- Houses the motor driver board of a robot arm's shoulder and elbow, on the outside of the arm's tube. One each, 150 a year.
- Datum: middle of the board, on the tube's surface; x along the tube, z away from it.
- A base plate 82 x 44 x 1.5 lies on the tube, from x = -41 to 41 and y = -22 to 22. The tube's flat ends at y = -3, and from there the plate overhangs it by 19. The box is bedded on the plate in flange sealant. Cables come through it at x = ±11, y = 7, in grommets that stand 2 high.
- Two M3 x 30 screws go into nuts in the tube at x = ±35, y = 4.
- Board: 56 x 36 x 1.6, parts and plugs toward the tube, 7.8 high. It has 2.2 tapping screws at x = ±24.5, y = 0, and solder tails on its other side.
- Cables of up to 4.5 mm need room to bend onto the plugs.
- Rain, mud and knocks.

The box hangs outside and gets knocked, so I choose HDPE, which dents rather than cracks. At 150 a year it is milled from a block on two sides.

It covers the base plate, 82 x 44 mm, and is 29.5 deep. The room inside is 61 x 38, which leaves the board 2.5 and 1 mm on each side. The board rests 24 mm from the tube. That leaves about 19 mm between its face and the grommets, enough for plugs and bent cables.

Under the board the room goes 5 mm deeper for the solder tails, except for a land at each screw. Pilot holes of 1.7 mm take the tapping screws. The floor is 2 mm thick and the long walls 3.

The ends are 10.5 mm thick, because the M3 screws run through them outside the sealed room. Their heads are sunk 4.5 mm.

The two screws into the tube can't seal the room along the long wall at y = -22: both stand over the tube's flat, and don't press the 19 mm of overhanging plate against the box. So the ends have two more 3.4 mm holes at x = ±35, y = -16, with heads sunk alike, for M3 x 30 screws into the plate alone. These end 3.5 mm under the plate, where the tube slopes away and leaves them room. I ask the base plate's designer for two M3 clinch nuts there, in 4.2 mm holes and pressed in from the tube's side.

CAD program (CadQuery, mm):

```python
"""Junction box. The origin lies on the tube's surface, and the middle of the board at x = 121, y = -18. Here z points into the tube, so the box stands toward -z."""

import cadquery as cq

DRIVER_SCREWS = [(-24.5, 0), (24.5, 0)]
JUNCTION_SCREWS = [(86, -14), (156, -14)]
PLATE_SCREWS = [(86, -34), (156, -34)]  # into clinch nuts in the base plate, where it overhangs the tube
JUNCTION, JUNCTION_H, JUNCTION_BASE = (80, 162, -40, 4), 31, 1.5
LINK_BOARD = (121, -18, -24)

x, y, ledge = LINK_BOARD
x0, x1, y0, y1 = JUNCTION
floor = 2 - JUNCTION_H


def room(bottom):
    return (
        cq.Workplane("XY", origin=(x, (y0 + y1) / 2, bottom))
        .rect(61, y1 - y0 - 6)
        .extrude(-bottom)
        .edges("|Z")
        .fillet(4.5)
    )


# The room under a driver board, which rests only on a land round each screw.
lands = (
    cq.Workplane("XY", origin=(x, y, floor - 1))
    .pushPoints([(-34.5, 0), (34.5, 0)])
    .slot2D(25.4, 5.4)
    .extrude(JUNCTION_H)
)
board_relief = (
    room(floor)
    .cut(lands)
    .edges("|Z")
    .edges("<X or >X")
    .filter(lambda e: abs(e.Center().y - y) < 3)
    .fillet(3.3)
)

box = (
    cq.Workplane("XY", origin=((x0 + x1) / 2, (y0 + y1) / 2, -JUNCTION_H))
    .rect(x1 - x0, y1 - y0)
    .extrude(JUNCTION_H - JUNCTION_BASE)
    .edges("|Z")
    .fillet(3)
    .cut(room(ledge))
    .cut(board_relief)
)
box = (
    box.copyWorkplane(cq.Workplane("XY", origin=(x, y, ledge)))
    .pushPoints(DRIVER_SCREWS)
    .circle(1.7 / 2)
    .cutBlind(-5.5)
)

# Counterbored from below for M3 screws
box = (
    box.copyWorkplane(cq.Workplane("XY", origin=(0, 0, -JUNCTION_H)))
    .pushPoints(JUNCTION_SCREWS + PLATE_SCREWS)
    .circle(3.4 / 2)
    .cutBlind(JUNCTION_H)
)
box = (
    box.copyWorkplane(cq.Workplane("XY", origin=(0, 0, -JUNCTION_H)))
    .pushPoints(JUNCTION_SCREWS + PLATE_SCREWS)
    .circle(6.2 / 2)
    .cutBlind(4.5)
)

result = box
```
